Two free front wheels keep a toy of about 1.25 kg (1.4 kg with its handset) running straight on hard floors, and they need tyres, 100,000 a year. Measured from the wheel's centre, the acetal rim is 24 mm in diameter and 10 mm wide, with a ridge round its middle that is 2.4 mm wide at the base, 1 mm at the top and 0.7 mm high; the axle should sit 14.5 mm above the floor, or up to 0.5 mm more, and the slot in the foot is 13 mm wide. Each tyre carries about 3 N and must hold 1.5 N sideways while the driven wheels push against each other, without creeping off the rim.

Side grip decides the material. 1.5 N under 3 N of load needs a friction coefficient of 0.5, which hard plastics don't reach on a smooth floor and natural rubber does. The tread is plain, since on a hard floor contact area counts.

The tyre is pressed and cured as a ring, 29 mm outside and 10 mm wide, which leaves 1.5 mm on each side in the slot. Its bore is moulded at 23 mm and stretched by 4 % onto the 24 mm rim, so it holds itself without glue. A groove of the ridge's own section keeps it from walking sideways. The rubber is soft enough to be pulled off the mould's core past the rib that forms the groove.

Stretched on, the tyre grows to just under 30 mm, so the axle sits about 0.4 mm high, within what the brief allows. The outer edges are rounded by 0.8 mm.

CAD program (OpenSCAD, mm):

```openscad
// Front tyre. Its side grip keeps the body straight while the two drive wheels push against each other, so that a leg swings.

$fn = 96;
eps = 0.01;

FREE_WHEEL_D = 29;
FREE_WHEEL_W = 10;
TYRE_T = 2.5;
TYRE_STRETCH = 0.5;  // a tyre is drawn with its bore as moulded, this much under the rim's radius
TYRE_ROUNDING = 0.8;
RIDGE_W = 2.4;  // round the rim, in a groove of the tyre
RIDGE_H = 0.7;

module ridge(r) {
    polygon([
        [r - eps, -RIDGE_W / 2],
        [r, -RIDGE_W / 2],
        [r + RIDGE_H, RIDGE_H - RIDGE_W / 2],
        [r + RIDGE_H, RIDGE_W / 2 - RIDGE_H],
        [r, RIDGE_W / 2],
        [r - eps, RIDGE_W / 2]
    ]);
}

d = FREE_WHEEL_D;
width = FREE_WHEEL_W;

r = d / 2;
w = width / 2;
bore = r - TYRE_T - TYRE_STRETCH;

rotate_extrude()
    difference() {
        hull() {
            translate([bore, -w])
                square([TYRE_T / 2, width]);
            for (side = [-1, 1])
                translate([r - TYRE_ROUNDING, side * (w - TYRE_ROUNDING)])
                    circle(TYRE_ROUNDING);
        }
        ridge(bore);
    }
```
